Please design the rear wall of a jewelry box body. It carries a mirror outside and takes the screws of the lid's hinges.

Datum: the middle of the wall's outer face, at the ledge it stands on; x along, y into the box, z up.

- The neighbouring walls' outer faces meet this one at x = ±89.3, at 135 degrees inside.
- The base has a raised floor, 5 mm high, whose side is at y = 12.3.
- A rim is glued on top, seated at z = 53. Its lip hangs outside the wall, at y = −0.3, down to z = 51.
- A 178 x 50 mm mirror is bonded to the outer face.
- Four 2.5 x 16 mm wood screws come down through the rim at x = ±46.5 and ±61.5, y = 6. Their tips stop at z = 43.3.

When the open lid is pushed back, the two hinges together press down with 85 N and push inwards with 50 N. A hand leaning on the shut lid can press them down with 100 N. The box is used in dry rooms and is painted after gluing. We need 3,000 a year.

The wall needs a flat outer face, a good glue joint at each end and an edge that holds screws. I use 12 mm MDF, which leaves 0.3 mm to the raised floor. It is ripped to 53 mm, so it reaches the rim's seat, and sawn to 178.7 mm over the outer face with a 22.5 degree mitre at each end. Two such mitres make the 135 degree corner.

MDF splits easily when a screw enters its edge, so I drill four 1.8 mm pilots in a jig, about 0.7 of the screw's diameter. They sit in the middle of the thickness with 5.1 mm of board on each side, and the outer ones are 25 mm from the mitres. The screws reach 9.7 mm into the wall; the pilots are 11 mm deep, so no tip bottoms. The downward load presses on the board, and the 50 N inwards is about 12 N of shear a screw.

The part in CadQuery (millimetres):

```python
"""Rear wall."""

from math import radians, tan
import cadquery as cq

LENGTH = 260
CORNER = 39                 # cut off each corner at 45 degrees
MITRE = 22.5
BAND = 10                   # height of the three gold bands
PARTING_Z = 72              # top of the rim
WALL = 12
WALL_INSET = 4              # the bands stand just proud of the glass
HOUSING = 2                 # the walls stand this deep in rim, lid frame and lid panel
FELT = 1
HINGE_X = 54
SCREW_PITCH = 15
PILOT_D = 1.8
WALL_PILOT = 11
LONG_FACE = LENGTH - 2 * CORNER
WALL_Z = FELT + BAND
RIM_Z = PARTING_Z - BAND
WALL_HEIGHT = RIM_Z + HOUSING - WALL_Z
HINGE_XS = [-HINGE_X, HINGE_X]
SCREW_XS = [x + side * SCREW_PITCH / 2 for x in HINGE_XS for side in (-1, 1)]


def face_length(face, inset):
    return face - 2 * inset * tan(radians(MITRE))


def wall(face, height):
    """A strip with both ends mitred; its outer face is y = 0."""
    outer = face_length(face, WALL_INSET) / 2
    inner = face_length(face, WALL_INSET + WALL) / 2
    return (
        cq.Workplane("XY")
        .polyline([(-outer, 0), (outer, 0), (inner, WALL), (-inner, WALL)])
        .close()
        .extrude(height)
    )


def make_front_wall():
    return wall(LONG_FACE, WALL_HEIGHT)


rear = (
    make_front_wall()
    .faces(">Z")
    .workplane(origin=(0, WALL / 2, WALL_HEIGHT))
    .pushPoints([(x, 0) for x in SCREW_XS])  # pilots
    .hole(PILOT_D, WALL_PILOT)
)

result = rear
```
